A pin carries the thrust of a gripper's piston up to its jaw and down to a synchronising rack. Measured down from the jaw's underside, the piston bears on it over 8 mm centred at 25.9 mm, in an 11.1 mm hole, and the rack's 8 mm eye lies from 51.8 to 57.8 mm, with a cover at 58 mm; above, the jaw has an 11 mm H6 seat 13 mm deep, and a 4.5 mm hole leads on to its top for a #8-32 screw. When one jaw is blocked the piston pushes with 798 N and the rack adds 599 N the same way, and the pin mustn't rock in the jaw. It has to come out for seal changes with a small press; 800 a year.

Bending at the jaw's underside decides this part: 798 × 25.9 + 599 × 54.8 = 53.5 N m, or 409 MPa in an 11 mm shank. I use 16MnCr5, turned from bar, case hardened and ground, which also gives the piston and the rack a hard surface to bear on.

The shank is 11.01 mm, a light press in the jaw, so the seat carries the bending and the screw only retains the pin. The tapped top takes that screw. For a seal change, a longer screw run into the same thread lets the press push the pin out downward.

The tip is turned down to 7.98 mm over 6.2 mm, a slip fit in the rack's eye, with a 0.4 mm radius at the step. The total length of 70.5 mm leaves 0.5 mm above the cover. Both ends are chamfered for assembly.

CAD program (CadQuery, mm):

```python
"""Drive pin. z runs up from the end of its tip; the jaw's underside lies at z = 57.5."""

import math
import cadquery as cq

UNC_8 = dict(d=4.17, pitch=0.794, core=3.45)  # #8-32
DRILL_POINT = 140
LEAD_IN = 0.4
EYE_D = 8
PIN_SEAT_D = 11
PIN_PRESS, PIN_PLAY = 0.01, 0.02  # a dowel's fit in the jaw, so that the pin doesn't rock on its screw, and a slip fit in the rack
PIN_D, PIN_TIP_D = PIN_SEAT_D + PIN_PRESS, EYE_D - PIN_PLAY
PIN_L, PIN_TIP_L, PIN_ROOT_R, PIN_THREAD, PIN_DRILLED = 70.5, 6.2, 0.4, 6.6, 8.2


def point_length(d, angle=DRILL_POINT):
    return d / 2 / math.tan(math.radians(angle / 2))


def tapped_hole(thread, depth, drilled):
    r, core_r = thread["d"] / 2, thread["core"] / 2
    return (
        cq.Workplane("XZ")
        .polyline([
            (0, 0),
            (r, 0),
            (r, -depth),
            (core_r, -depth),
            (core_r, -drilled),
            (0, -drilled - point_length(thread["core"])),
        ])
        .close()
        .revolve(360, (0, 0, 0), (0, 1, 0))
    )


pin = (
    cq.Workplane("XY")
    .circle(PIN_TIP_D / 2)
    .extrude(PIN_TIP_L)
    .faces(">Z")
    .workplane()
    .circle(PIN_D / 2)
    .extrude(PIN_L - PIN_TIP_L)
)
pin = (
    pin.edges("%CIRCLE")
    .filter(lambda e: abs(e.Center().z - PIN_TIP_L) < 0.01 and e.radius() < EYE_D / 2)
    .fillet(PIN_ROOT_R)
)
pin = pin.faces("<Z or >Z").edges().chamfer(LEAD_IN)
pin = pin.cut(tapped_hole(UNC_8, PIN_THREAD, PIN_DRILLED).translate((0, 0, PIN_L)))

result = pin
```
